I need the piece that backs the plastic body shell behind the contact bumper, at each end of a mobile robot. 100 a year, two per robot, one design for both ends.

Datum: the line where your upright outer face meets the top of the two frame rails. The rails are steel, 30 wide, centred 140 either side of the middle, and stop 73 behind the datum at the front and 47 at the rear. The face leans back 2.5 degrees. Two locating pins with 6.8 shanks stand out of it at ±100, 45 up; the shell slides onto them.

The front one stays on for good. The rear one comes off for battery changes: M8 threads wait in the rails 97 back, at ±140. At the front a scanner's feet need M5 threads 68 back, at ±62.

The robot can push against a wall with 330 N, taken at the pins. Indoors, sometimes damp.

The job is a shelf on the rails with an upright face, so one bent sheet does it: 3 mm S235, laser-cut, folded once by 92.5 degrees and powder coated. Mild steel lets the front one be welded to the rails, while the rear one uses two 9 mm holes for M8. Both ends get every hole, which is cheaper than keeping two parts.

The shelf is 320 wide, so it covers both rails, and reaches 120 back, past the M8 threads. The upright leg is 56 beyond the bend, enough to stand above the pins.

330 N at 45 mm is 15 N m. The front rails' ends are the worst section: the windows, 60 x 36, leave a 48 mm strip on each, 144 mm3 together, or about 100 MPa. The windows save 0.1 kg.

The 7 mm pin holes locate the pins for welding. Two 6.4 mm holes take M5 clinch nuts, since 3 mm of sheet is thin for a thread.

The model, in OpenSCAD:

```openscad
// Bumper carrier. Lies across the rails at each end and backs the shell behind its bumper; the front one is welded, the rear one bolted.

$fn = 96;

SIDES = [-1, 1];  // right, left
CLEAR_8 = 9;
CLINCH_HOLE_5 = 6.4;
BAND_LEAN = 2.5;
NOSE_X = 533;
NOSE_KNEE = 220;
SKIRT_X = -547;
SKIRT_BAND = [178, 222];
BUMPER_Z = 199;
RAIL_Y = 140;
RAIL_H = 40;
RAIL_LOW = 113;
RAIL_TOP = RAIL_LOW + RAIL_H;
APRON_DEPTH = 18;
CARRIER_T = 3;
CARRIER = [120, 320];
PIN_Y = 100;
PIN_HOLE = 7;
SCANNER_X = 450;
SCANNER_SCREW_Y = 62;
CASTER_X = -435;
eps = 0.1;

// where the front and rear carriers' outer edges lie along the robot
NOSE_CARRIER_X = NOSE_X + (NOSE_KNEE - RAIL_TOP) * tan(BAND_LEAN) - APRON_DEPTH / cos(BAND_LEAN);
TAIL_CARRIER_X = SKIRT_X - (SKIRT_BAND[1] - RAIL_TOP) * tan(BAND_LEAN) + APRON_DEPTH / cos(BAND_LEAN);

// height of the bumper pins, measured up the leaning flange
PIN_UP = (BUMPER_Z - RAIL_TOP - APRON_DEPTH * sin(BAND_LEAN)) / cos(BAND_LEAN);

edge = -2 * CARRIER_T * tan(45 + BAND_LEAN / 2);
half = CARRIER[1] / 2;
leg = 56;
corner = 6;

function bend(r, a) = [edge + r * cos(a), 2 * CARRIER_T + r * sin(a)];
function up_leg(r) = bend(r, BAND_LEAN) + leg * [-sin(BAND_LEAN), cos(BAND_LEAN)];

// The folded sheet seen from the side, with an inside radius of one thickness.
module fold() {
    steps = 24;
    swing = (90 + BAND_LEAN) / steps;
    polygon(concat(
        [[-CARRIER[0] - 1, 0]],
        [for (i = [0:steps]) bend(2 * CARRIER_T, -90 + i * swing)],
        [up_leg(2 * CARRIER_T), up_leg(CARRIER_T)],
        [for (i = [steps:-1:0]) bend(CARRIER_T, -90 + i * swing)],
        [[-CARRIER[0] - 1, CARRIER_T]]
    ));
}

// The carrier from above, rounded at its free corners.
module outline() {
    hull() {
        for (s = SIDES)
            translate([-CARRIER[0] + corner, s * (half - corner)]) circle(corner);
        translate([-corner, -half]) square([2 * corner, 2 * half]);
    }
}

// A rounded rectangle.
module pad(w, h, r) {
    offset(r) square([w - 2 * r, h - 2 * r], center = true);
}

// A hole through the sheet, which lies from z = 0 up.
module drill(d) {
    translate([0, 0, -eps]) cylinder(d = d, h = CARRIER_T + 2 * eps);
}

difference() {
    intersection() {
        rotate([90, 0, 0]) linear_extrude(CARRIER[1] + 2, center = true) fold();
        translate([0, 0, -1]) linear_extrude(leg + 4 * CARRIER_T) outline();
    }
    for (s = SIDES) {
        rotate([0, -BAND_LEAN, 0]) translate([-CARRIER_T, s * PIN_Y, PIN_UP])
            rotate([0, 90, 0]) drill(PIN_HOLE);
        translate([TAIL_CARRIER_X - CASTER_X, s * RAIL_Y, 0]) drill(CLEAR_8);
        translate([SCANNER_X - NOSE_CARRIER_X, s * SCANNER_SCREW_Y, 0]) drill(CLINCH_HOLE_5);
        translate([-62, s * 94, -eps]) linear_extrude(CARRIER_T + 2 * eps) pad(60, 36, 8);
    }
}
```
